- Hangs a small brush from a rocking shaft; the brush sweeps badly lying screws off a rail inside a hopper.
- Datum: the shaft's axis, with the brush hanging straight down.
- Shaft: 8 mm, with a flat 3 mm off its axis, 38 long, and two M3 threads 22 apart along it.
- Brush: back 36 long, 16 high, 6 thick, its middle 30 below the axis and in line with it; two M3 threads 22 apart in its side.
- The bristles' height over the screw heads must be adjustable by 1 mm or more each way.
- A fixed plate stands 19 from the brush's middle, along the shaft.
- Motion: about 43 degrees each way, 35 times a minute, with up to 0.2 N m.
- Loose steel screws strike it. 400 a year.

Shaft flat and brush side lie in one plane, 3 mm off the axis, so the arm can be a flat plate with no bend. It is laser-cut from 2 mm stainless 304, which needs no coat for screws to chip, and tumbled to take off the burr.

It is 36 mm long, as the brush is, which keeps it 1 mm off the fixed plate. It reaches from 5 mm above the axis to 37 mm below. Two round 3.4 mm holes fix it on the shaft. The lower pair are upright slots with 3 mm between end centres, so the brush moves 1.5 mm up or down to suit the heads.

Bending is small. At the shaft's screws, the section left between the holes is 29.2 x 2 mm, or 19.5 mm³. With 0.2 N m on it that is 10 MPa. The corners are rounded by 3 mm, so that screws slide off them.

CAD program (build123d, mm):

```python
"""Brush arm. x runs along the shaft and y up from its axis; z = 0 is the face that lies on the shaft's flat, 3 mm off the axis."""

from build123d import *

CLEAR = {2: 2.4, 3: 3.4, 4: 4.5, 5: 5.5}  # ISO 273 medium
BRUSH_L = 36
BRUSH_HOLES, BRUSH_DROP, BRUSH_ARM_T = 22, 30, 2

with BuildPart() as arm:
    with BuildSketch():
        with Locations((0, -BRUSH_DROP / 2 - 1)):
            RectangleRounded(BRUSH_L, BRUSH_DROP + 12, 3)
        with GridLocations(BRUSH_HOLES, 0, 2, 1):
            Circle(CLEAR[3] / 2, mode=Mode.SUBTRACT)
            with Locations((0, -BRUSH_DROP)):
                SlotCenterToCenter(3, CLEAR[3], rotation=90, mode=Mode.SUBTRACT)
    extrude(amount=BRUSH_ARM_T)

result = arm.part
```
